We need the underside of a palm-sized quadcopter, 200,000 a year. It carries motors, board and battery, and stands on four feet. One mould slide is allowed.

Datum: centre, on the table; nose +x; arms (r) at 45°. The upper shell meets it at 13 up.

- Motors, r 38.5: 6 mm can from 2.7 up, needing air; two 0.5 mm leads run from the bottom to the board.
- Feet, same axes: 4.4 mm stem, 5.8 mm flange resting at 1.0.
- Battery: 27 × 17 × 7 mm (6.8 high over its taped rear 3.5 mm), may swell a tenth; in and out at the tail by hand, under 10 N.
- Board: underside at 13, 1.3 mm holes at (2, ±8.8).
- Upper shell: 7.8 mm bores, 0.9 deep, over the motors; 0.9 mm rib along each arm; rebate round the waist; gate stub, 2.4 mm wide, under the middle of the tail; light windows in each arm, r 17 to 28, put in from below, undersides at 13.
- Screws from below, 1.2 × 3.5 mm, at r 44.2 and (−4.5, ±11.3); 2.6 mm must enter the upper shell.
- Supply leads: two, 1.2 mm, leaving the tail at y −4.7.

The battery has to latch without a loose door, so part of this shell must spring. That decides PP. A tongue 11 mm wide, cut from the bay's floor, holds the cell against the roof, with a 0.8 mm barb behind it. It bends 1.2 mm as a cell passes, a strain of about 1.5% at its root. Both barb slopes cam, so a pull releases the cell. The single slide forms the bay, which is 7.8 mm high at its closed end for swelling.

Each leg is a tube with four slots. The prongs between them grip the can by 0.03 to 0.09 mm, and the slots admit air. A fifth slot, facing inward, takes the leads to a hollow keel under the arm, which also deepens it.

Spigots, jaws and a waist lip key into the upper shell, so both halves of an arm bend together. Pegs on two posts locate the board. The lugs are 0.9 mm thick under the screw heads, which leaves the 2.6 mm of thread. The supply leads lie in a notch 0.15 mm shallower than they are, over two teeth.

The part in CadQuery (millimetres):

```python
"""Lower shell."""

import math
from itertools import accumulate

import cadquery as cq

ARM = 38.5  # centre to rotor axis
ARM_ANGLES = [45, 135, 225, 315]
SEAM = 13  # the shells meet here
DRAFT = 1
LEAD_IN = 0.3
ARM_ROWS = [(17.5, 5.5), (22, 4), (27.5, 3.4), (33, 3.2), (44, 3.2)]  # along the arm, and half its width at the seam
NOSE_WAIST, SIDE_WAIST, TAIL_WAIST = 15.2, 13.3, 14.7  # centre to the seam, between two arms
WAISTS = (NOSE_WAIST, SIDE_WAIST, TAIL_WAIST, SIDE_WAIST)
LUG_R = 44.2
LUG_D = 3
LUG_NECK = 2.3
LUG_BOTTOM = 12.1
SPINE_W = 0.9
LAP_PLAY = 0.1  # on each side
SPIGOT_D, SPIGOT_H = 7.6, 0.8  # each leg enters its cap, which makes the arm's halves bend as one
LIP_INSET, LIP_T, LIP_H, LIP_LEAN, LIP_END_R = 0.9, 0.8, 0.5, 0.2, 17.3  # round the waist, in a rebate of the upper shell
JAW_FROM, JAW_H = 28.3, 0.7  # beyond the windows the channel's walls rise on both sides of the spine
GATE_RELIEF_W = 3.4
GATE_RELIEF_H = 0.6
TRAY_WALL = 0.8
TRAY_Z, TRAY_FLAT_R, TRAY_TIP_Z, TRAY_EDGE = 11.3, 18, 12, 0.6
KEEL_W, KEEL_ENDS = 3, ((12, 9), (35.5, 10.8))  # a hollow keel under each arm: r and underside at the bay and at the leg
CHANNEL_FROM = 15.4  # its hollow carries the motor leads
BAY_NOSE, BAY_L, BAY_W, BAY_Z, BAY_EDGE = 15, 29.3, 19.8, 2, 0.4
BAY_ROOM_W, BAY_ROOM_H, BAY_FLOOR, BAY_DRAFT = 17.5, 7.8, 1.05, 0.5  # at its closed end: room for the pouch to swell by a tenth
VENT_X, VENT_W = 7, 7  # from here to the closed end the floor is open; behind it the roof is, over the barb's width
LATCH_ROOT, LATCH_TIP, LATCH_W, LATCH_SLIT = 0, -16.3, 11, 1.1  # 2.6 N a millimetre at the barb
LATCH_Z, LATCH_TIP_Z = 1.4, 1.8  # its underside; the thick root meets the table before a hand's press overloads the arms
LATCH_PRELOAD, LATCH_SEAT_L = 0.3, 2  # drawn unbent, into the cell's taped end
BARB_W, BARB_H, BARB_ANGLE, BARB_LAND, BARB_TIP_Z = 4.4, 0.8, 60, 0.4, 3.5  # lets go at a pull of 3 to 5 N
LEG_D, LEG_KNEE_D, LEG_KNEE, LEG_TIP_D, LEG_TIP = 8.6, 8.2, 2, 7.2, 0.2
SLOT_ANGLE, SLOT_TOP, SLOT_W = 29, 8.1, 1.3  # either side of square to the arm
GRIP_BAND, MOTOR_GRIP, GRIP_DRAFT = (2.7, 5.5), 0.09, 0.6  # here the prongs spring on the motor's can and steady it
SEAT_D, SEAT_MOUTH_D = 6.15, 6.3  # clear of the can above the band
WIRE_SLOT_W, WIRE_SLOT_R = 1.3, 33
LEAD_Y, LEAD_POCKET_W, LEAD_POCKET_X = -4.7, 3.4, -3  # room for the supply leads and the shunt under the board
LEAD_NOTCH_W, LEAD_NOTCH_X, LEAD_PINCH = 2.6, -12.8, 0.15  # the shells pinch the leads here
TOOTH_X, TOOTH_W, TOOTH_H = (-13.4, -14.5), 0.6, 0.25  # two teeth bite into their jackets and take their pull
POST_AT, POST_D = [(2, 8.8), (2, -8.8)], 2.6  # off centre, so the board fits nose forward only
PEG_D = 1.1
PEG_TOP = 15.6
REST_AT, REST_D = [(10.5, 0), (-10.5, 4.5)], 1.4
RIB_R, RIB_T = (20, 25), 0.8  # cross ribs back the windows
WAIST_SCREW_AT = [(-4.5, 11.3), (-4.5, -11.3)]
WAIST_POST_D = 4
COUNTERBORE_D = 2.6
FOOT_D = 4.4
FOOT_H = 1
FOOT_FLANGE_T = 0.7
MOTOR_Z = FOOT_H + FOOT_FLANGE_T
MOTOR_D = 6
CELL_L = 27
CELL_H = 7
TAPE_STEP = 0.1
SCREW_HOLE_D = 1.5
SUPPLY_WIRE_D = 1.2
ARM_PLANE = cq.Plane((0, 0, 0), (1, 1, 0), (1, -1, 0))  # upright, along the first arm
BAY_FRONT = BAY_NOSE - 1
BAY_TOP = TRAY_Z + TRAY_WALL - 0.1
BAY_MID = BAY_Z + BAY_FLOOR + BAY_ROOM_H / 2
BAY_REAR = BAY_NOSE - BAY_L
CELL_PLACE = cq.Location((BAY_FRONT, 0, BAY_MID + (BAY_ROOM_H - CELL_H) / 2), (0, 1, 0), BAY_DRAFT)  # against the roof
BARB_X, _, CELL_HEEL = (CELL_PLACE * cq.Location((-CELL_L, 0, TAPE_STEP - CELL_H / 2))).toTuple()[0]
LATCH_SEAT_Z = CELL_HEEL + LATCH_PRELOAD
BARB_CREST = BARB_X - BARB_H / math.tan(math.radians(BARB_ANGLE))
CHANNEL_W = SPINE_W + 2 * LAP_PLAY


def on_arms(part, r=0):
    """The part on each of the four arms, with its X along the arm."""
    moved = part.translate((r, 0, 0))
    return cq.Workplane().newObject(
        [shape for angle in ARM_ANGLES for shape in moved.rotate((0, 0, 0), (0, 0, 1), angle).vals()]
    )


def waist_bosses():
    """A boss round each waist screw, run out into the flank."""
    return (
        cq.Workplane()
        .pushPoints([(x, y + math.copysign(WAIST_POST_D / 2, y)) for x, y in WAIST_SCREW_AT])
        .slot2D(2 * WAIST_POST_D, WAIST_POST_D, 90)
        .extrude(2 * SEAM)
    )


def turned(profile):
    """A solid of revolution about Z from (radius, z) corners."""
    return cq.Workplane("XZ").polyline(profile).close().revolve(360, (0, 0, 0), (0, 1, 0))


def flank_edge(waist, inset=0):
    """The concave curve between two arms at the seam, facing +X."""
    def spots(inset):
        left = [((r + w - inset) / math.sqrt(2), (r - w + inset) / math.sqrt(2)) for r, w in ARM_ROWS]
        right = [(x, -y) for x, y in reversed(left)]
        return [cq.Vector(x, y, 0) for x, y in [*right, (waist - inset, 0), *left]]

    seam = spots(0)
    steps = [0, *accumulate((b - a).Length for a, b in zip(seam, seam[1:]))]
    return cq.Edge.makeSpline(spots(inset), parameters=steps)


def outline(inset=0):
    """The X-shaped plan at the seam."""
    flanks = [
        flank_edge(waist, inset).rotate(cq.Vector(0, 0, 0), cq.Vector(0, 0, 1), 90 * k)
        for k, waist in enumerate(WAISTS)
    ]
    tips = [cq.Edge.makeLine(a.endPoint(), b.startPoint()) for a, b in zip(flanks, flanks[1:] + flanks[:1])]
    return cq.Wire.assembleEdges(flanks + tips)


def outline_block(inset=0):
    """The X-shaped plan as an upright block."""
    return cq.Workplane(obj=outline(inset)).toPending().extrude(2 * SEAM)


def lug(z0, z1):
    """The screw lug on the outer side of a pod: a round boss on a narrower neck."""
    return (
        cq.Workplane(origin=(0, 0, z0))
        .moveTo(LUG_R, 0)
        .circle(LUG_D / 2)
        .extrude(z1 - z0)
        .moveTo((ARM + LUG_R) / 2, 0)
        .rect(LUG_R - ARM, LUG_NECK)
        .extrude(z1 - z0)
        .edges("|Z")
        .filter(lambda e: ARM + MOTOR_D / 2 < e.Center().x < LUG_R)
        .fillet(LUG_D / 4)
    )


def waist_plug():
    """What the lip encloses above the seam."""
    plug = cq.Solid.makeLoft(
        [
            outline(LIP_INSET).translate(cq.Vector(0, 0, SEAM)),
            outline(LIP_INSET + LIP_LEAN).translate(cq.Vector(0, 0, SEAM + LIP_H)),
        ],
        True,
    )
    return cq.Workplane(obj=plug).intersect(cq.Workplane().circle(LIP_END_R).extrude(2 * SEAM))


def tray(wall=0):
    """The shallow X that closes the arms from below; with a wall, its hollow."""
    floor = [
        (0, TRAY_Z + wall),
        (TRAY_FLAT_R / 2, TRAY_Z + wall),
        (TRAY_FLAT_R, TRAY_Z + wall + 0.05),
        (ARM, TRAY_TIP_Z + wall),
    ]
    solid = (
        cq.Workplane(ARM_PLANE)
        .spline(floor, tangents=[(1, 0), (1, 0.04)])
        .lineTo(ARM, SEAM)
        .lineTo(0, SEAM)
        .close()
        .revolve(360, (0, 0, 0), (0, 1, 0))
        .intersect(outline_block(wall))
    )
    if not wall:
        # the belly's four long edges run along the flanks
        solid = solid.faces("<Z").edges().sort(lambda e: e.Length())[-4:].fillet(TRAY_EDGE)
    return solid


def keel(hollow=False):
    """The tapering keel under one arm, or the channel in it."""
    (r0, z0), (r1, z1) = KEEL_ENDS
    start, half, top = (CHANNEL_FROM, CHANNEL_W / 2, SEAM) if hollow else (r0, KEEL_W / 2, TRAY_TIP_Z + TRAY_WALL / 2)
    sections = []
    for r in (start, r1):
        bottom = z0 + (z1 - z0) * (r - r0) / (r1 - r0) + hollow * TRAY_WALL
        narrow = half - (top - bottom) * math.tan(math.radians(DRAFT / 2 if hollow else DRAFT))
        section = cq.Wire.makePolygon(
            [cq.Vector(r, -narrow, bottom), cq.Vector(r, narrow, bottom), cq.Vector(r, half, top), cq.Vector(r, -half, top)],
            close=True,
        )
        corners = [v for v in section.Vertices() if v.Z < (bottom + top) / 2]
        sections.append(section.fillet2D(0.2 if hollow else TRAY_EDGE, corners))
    return cq.Workplane(obj=cq.Solid.makeLoft(sections, True))


def lip_gaps():
    """What the lip leaves free: the room inside it, the waist screws' bosses, and the tail from the leads to the roof's opening."""
    tail = cq.Workplane(origin=(-2 * TAIL_WAIST, LEAD_Y - LEAD_POCKET_W / 2, 0)).box(
        2 * TAIL_WAIST, BARB_W - LEAD_Y + LEAD_POCKET_W / 4, 2 * SEAM, centered=False
    )
    return outline_block(LIP_INSET + LIP_T).union(waist_bosses()).union(tail)


def latch():
    """The tongue's tapering underside, run out past the bay's mouth, and its thick root across the floor."""
    floor = BAY_Z + TRAY_WALL - 0.05
    tongue = (
        cq.Workplane("XZ", origin=(0, LATCH_W / 2, 0))
        .polyline([
            (LATCH_TIP, LATCH_TIP_Z),
            (LATCH_ROOT, LATCH_Z),
            (LATCH_ROOT, BAY_MID),
            (BAY_REAR, BAY_MID),
            (BAY_REAR, floor + 0.1),
            (LATCH_TIP, floor + 0.1),
        ])
        .close()
        .extrude(LATCH_W)
    )
    root = (
        cq.Workplane(origin=((VENT_X + LATCH_ROOT) / 2 - 1, 0, BAY_Z))
        .placeSketch(cq.Sketch().rect(VENT_X - LATCH_ROOT + 1, BAY_ROOM_W).vertices().fillet(1))
        .extrude(LATCH_Z - BAY_Z, taper=10 * DRAFT)
    )
    return tongue.union(root)


def barb():
    """On the tongue's end: the seat that presses on the cell's taped end, the catch behind it, and the lead-in ramp."""
    seat, top = BARB_X + LATCH_SEAT_L, LATCH_SEAT_Z + BARB_H
    return (
        cq.Workplane("XZ", origin=(0, BARB_W / 2, 0))
        .polyline([
            (seat + LATCH_SEAT_Z - BAY_Z, BAY_Z),
            (seat, LATCH_SEAT_Z),
            (BARB_X, LATCH_SEAT_Z),
            (BARB_CREST, top),
            (BARB_CREST - BARB_LAND, top),
            (LATCH_TIP, BARB_TIP_Z),
            (LATCH_TIP, BAY_Z),
        ])
        .close()
        .extrude(BARB_W)
    )


def lower_skin():
    """The lower shell's outside, solid: battery bay with its latch, tray, keels, legs and lugs."""
    leg = (
        cq.Workplane("XZ")
        .moveTo(LEG_D / 2, SEAM)
        .lineTo(LEG_KNEE_D / 2, LEG_KNEE)
        .tangentArcPoint((LEG_TIP_D / 2, LEG_TIP), relative=False)
        .lineTo(0, LEG_TIP)
        .lineTo(0, SEAM)
        .close()
        .revolve(360, (0, 0, 0), (0, 1, 0))
    )
    bay = (
        cq.Workplane(origin=(BAY_NOSE - BAY_L / 2, 0, BAY_TOP))
        .placeSketch(cq.Sketch().rect(BAY_L, BAY_W).vertices(">X").fillet(BAY_EDGE + 0.4))
        .extrude(BAY_Z - BAY_TOP, taper=DRAFT)
        .faces("<Z")
        .edges("not <X")
        .fillet(BAY_EDGE)
    )
    return (
        bay.union(latch())
        .union(barb())
        .union(tray())
        .union(on_arms(leg, ARM))
        .union(on_arms(lug(LUG_BOTTOM, SEAM)))
        .union(on_arms(keel()))
    )


def lower_room():
    """What is hollowed from above: the tray less its lip, posts, rests and ribs, then channels, motor seats, wire slots, screw holes, the supply leads' way and the gate's relief."""
    lip = cq.Workplane().circle(LIP_END_R).extrude(SEAM).cut(lip_gaps())
    pod = cq.Workplane(origin=(0, 0, TRAY_Z)).circle(ARM - WIRE_SLOT_R + LEAD_IN).extrude(SEAM)
    posts = cq.Workplane(origin=(0, 0, TRAY_Z)).pushPoints(POST_AT).circle(POST_D / 2).extrude(SEAM)
    rests = cq.Workplane(origin=(0, 0, TRAY_Z)).pushPoints(REST_AT).circle(REST_D / 2).extrude(SEAM)
    ribs = (
        cq.Workplane(origin=(0, 0, TRAY_Z))
        .pushPoints([(r, 0) for r in RIB_R])
        .rect(RIB_T, 2 * ARM_ROWS[0][1])
        .extrude(SEAM)
    )
    # one block for both walls of an arm's channel, up to the leg's wire slot
    channel_walls = cq.Workplane(origin=(RIB_R[0], 0, TRAY_Z)).box(
        WIRE_SLOT_R - RIB_R[0], CHANNEL_W + 2 * RIB_T, SEAM - TRAY_Z, centered=(False, True, False)
    )
    room = (
        tray(TRAY_WALL)
        .cut(lip)
        .cut(waist_bosses())
        .cut(on_arms(pod, ARM))
        .cut(posts)
        .cut(rests)
        .cut(on_arms(ribs))
        .cut(on_arms(channel_walls))
        .union(on_arms(keel(hollow=True)))
    )

    grip = [
        ((MOTOR_D - MOTOR_GRIP) / 2 + (z - GRIP_BAND[0]) * math.tan(math.radians(GRIP_DRAFT)), z)
        for z in (FOOT_H, GRIP_BAND[1])
    ]
    motor_seat = turned([
        (0, LEG_TIP),
        (FOOT_D / 2, LEG_TIP),
        (FOOT_D / 2 + 0.02, FOOT_H),
        *grip,
        (SEAT_D / 2, GRIP_BAND[1] + 2 * LEAD_IN),
        (SEAT_MOUTH_D / 2, SEAM),
        (0, SEAM),
    ])
    wire_slot = (
        cq.Workplane("YZ", origin=(WIRE_SLOT_R, 0, MOTOR_Z))
        .polyline([
            (-WIRE_SLOT_W / 2, 0),
            (WIRE_SLOT_W / 2, 0),
            (WIRE_SLOT_W / 2 + 0.15, SEAM - MOTOR_Z),
            (-WIRE_SLOT_W / 2 - 0.15, SEAM - MOTOR_Z),
        ])
        .close()
        .extrude(ARM - WIRE_SLOT_R)
    )
    # one screw at each pod's lug and one at each side of the waist
    screw_hole = cq.Workplane(origin=(0, 0, LUG_BOTTOM)).circle(SCREW_HOLE_D / 2).extrude(SEAM - LUG_BOTTOM)
    room = room.union(on_arms(motor_seat, ARM)).union(on_arms(wire_slot)).union(on_arms(screw_hole, LUG_R))
    for x, y in WAIST_SCREW_AT:
        room = room.union(screw_hole.translate((x, y, 0)))

    notch_z = SEAM - SUPPLY_WIRE_D + LEAD_PINCH
    lead_pocket = cq.Workplane(origin=(LEAD_NOTCH_X, LEAD_Y, SEAM - SUPPLY_WIRE_D)).box(
        LEAD_POCKET_X - LEAD_NOTCH_X, LEAD_POCKET_W, SUPPLY_WIRE_D, centered=(False, True, False)
    )
    lead_notch = cq.Workplane(origin=(LEAD_POCKET_X - TAIL_WAIST, LEAD_Y, notch_z)).box(
        TAIL_WAIST, LEAD_NOTCH_W, SUPPLY_WIRE_D - LEAD_PINCH, centered=(False, True, False)
    )
    room = room.union(lead_pocket).union(lead_notch)
    crest = TOOTH_W / 2 - TOOTH_H / math.tan(math.radians(60))
    tooth = (
        cq.Workplane("XZ", origin=(0, LEAD_Y + LEAD_NOTCH_W / 2, notch_z))
        .polyline([(-TOOTH_W / 2, 0), (TOOTH_W / 2, 0), (crest, TOOTH_H), (-crest, TOOTH_H)])
        .close()
        .extrude(LEAD_NOTCH_W)
    )
    for x in TOOTH_X:
        room = room.cut(tooth.translate((x, 0, 0)))

    gate_relief = cq.Workplane(origin=(-TAIL_WAIST, 0, SEAM - GATE_RELIEF_H)).box(
        3 * TRAY_WALL, GATE_RELIEF_W, GATE_RELIEF_H, centered=(True, True, False)
    )
    return room.union(gate_relief)


def hatch():
    """The opening in the bay's roof, through which the tongue's top and the barb's slopes are formed."""
    length = VENT_X - BARB_CREST + BARB_LAND / 2
    return cq.Workplane(origin=(VENT_X - length, 0, BAY_MID)).box(
        length, BARB_W, SEAM - BAY_MID, centered=(False, True, False)
    )


def lower_slots():
    """What is opened from below: four slots in each leg, the vent, the slits beside the latch, the barb's hollow and the waist screws' counterbores."""
    slot = (
        cq.Workplane("YZ", origin=(FOOT_D / 2 - 0.3, 0, 0))
        .polyline([
            (-SLOT_W / 2 - 0.15, 0),
            (SLOT_W / 2 + 0.15, 0),
            (SLOT_W / 2, SLOT_TOP),
            (-SLOT_W / 2, SLOT_TOP),
        ])
        .close()
        .extrude(LEG_D / 2)
        .edges("|X and >Z")
        .fillet(0.4)
    )
    vent = (
        cq.Workplane(origin=((VENT_X + BAY_FRONT) / 2, 0, 0))
        .rect(BAY_FRONT - VENT_X, VENT_W)
        .extrude(BARB_TIP_Z)
        .edges("|Z")
        .fillet(1)
    )
    slits = (
        cq.Workplane(origin=(LATCH_TIP, 0, 0))
        .rarray(1, LATCH_W + LATCH_SLIT, 1, 2)
        .slot2D(2 * (LATCH_ROOT - LATCH_TIP), LATCH_SLIT)
        .extrude(BARB_TIP_Z)
    )
    barb_hollow = (
        cq.Workplane(origin=(BARB_X, 0, 0))
        .rect(BARB_W - 1, BARB_W - 2)
        .extrude(BARB_TIP_Z)
        .edges("|Z")
        .fillet(0.5)
    )
    counterbores = cq.Workplane().pushPoints(WAIST_SCREW_AT).circle(COUNTERBORE_D / 2).extrude(LUG_BOTTOM)
    slots = vent.union(slits).union(barb_hollow).union(counterbores)
    for side in (90, 270):
        for way in (1, -1):
            slots = slots.union(on_arms(slot.rotate((0, 0, 0), (0, 0, 1), side + way * SLOT_ANGLE), ARM))
    return slots


def bay_room(length=BAY_L + 3):
    """The cell's room, open to the rear, less the barb."""
    spread = length * math.tan(math.radians(BAY_DRAFT))
    front = cq.Sketch().rect(BAY_ROOM_W, BAY_ROOM_H).vertices().fillet(0.4)
    rear = cq.Sketch().rect(BAY_ROOM_W + 2 * spread, BAY_ROOM_H + 2 * spread).vertices().fillet(0.4 + spread)
    return (
        cq.Workplane("YZ", origin=(BAY_FRONT, 0, BAY_MID))
        .placeSketch(front, rear.moved(cq.Location((0, 0, -length))))
        .loft(ruled=True)
        .cut(barb())
    )


def lower_keys():
    """What stands above the seam: the waist's lip, each arm's jaws and spigot, and two pegs.
    The pegs locate the board, its O-rings and the upper shell's bosses, which squeeze the rings when the screws are home."""
    bore, rim, top, ease = SEAT_MOUTH_D / 2, SPIGOT_D / 2, SEAM + SPIGOT_H, LEAD_IN / 2
    spigot = turned([
        (bore, SEAM),
        (rim, SEAM),
        (rim - 0.02, top - LEAD_IN),
        (rim - ease, top),
        (bore + ease, top),
        (bore + 0.02, top - LEAD_IN),
    ]).cut(
        cq.Workplane(origin=(-SPIGOT_D, 0, 0)).box(
            SPIGOT_D, WIRE_SLOT_W + LEAD_IN, 2 * top, centered=(False, True, False)
        )
    )
    inner, outer = CHANNEL_W / 2, CHANNEL_W / 2 + RIB_T
    jaws = (
        cq.Workplane("YZ", origin=(JAW_FROM, 0, 0))
        .polyline([
            (inner, SEAM),
            (outer, SEAM),
            (outer - ease, SEAM + JAW_H),
            (inner + ease, SEAM + JAW_H),
            (inner + 0.01, SEAM + JAW_H - LEAD_IN),
        ])
        .close()
        .extrude(WIRE_SLOT_R - JAW_FROM)
        .mirror("XZ", union=True)
    )
    peg = turned([
        (0, SEAM),
        (PEG_D / 2, SEAM),
        (PEG_D / 2, PEG_TOP - LEAD_IN),
        (PEG_D / 2 - 0.15, PEG_TOP),
        (0, PEG_TOP),
    ])
    keys = waist_plug().cut(lip_gaps()).union(on_arms(spigot, ARM)).union(on_arms(jaws))
    for x, y in POST_AT:
        keys = keys.union(peg.translate((x, y, 0)))
    return keys


result = (
    lower_skin()
    .cut(lower_room())
    .cut(lower_slots())
    .cut(bay_room())
    .cut(hatch())
    .union(lower_keys())
)
```
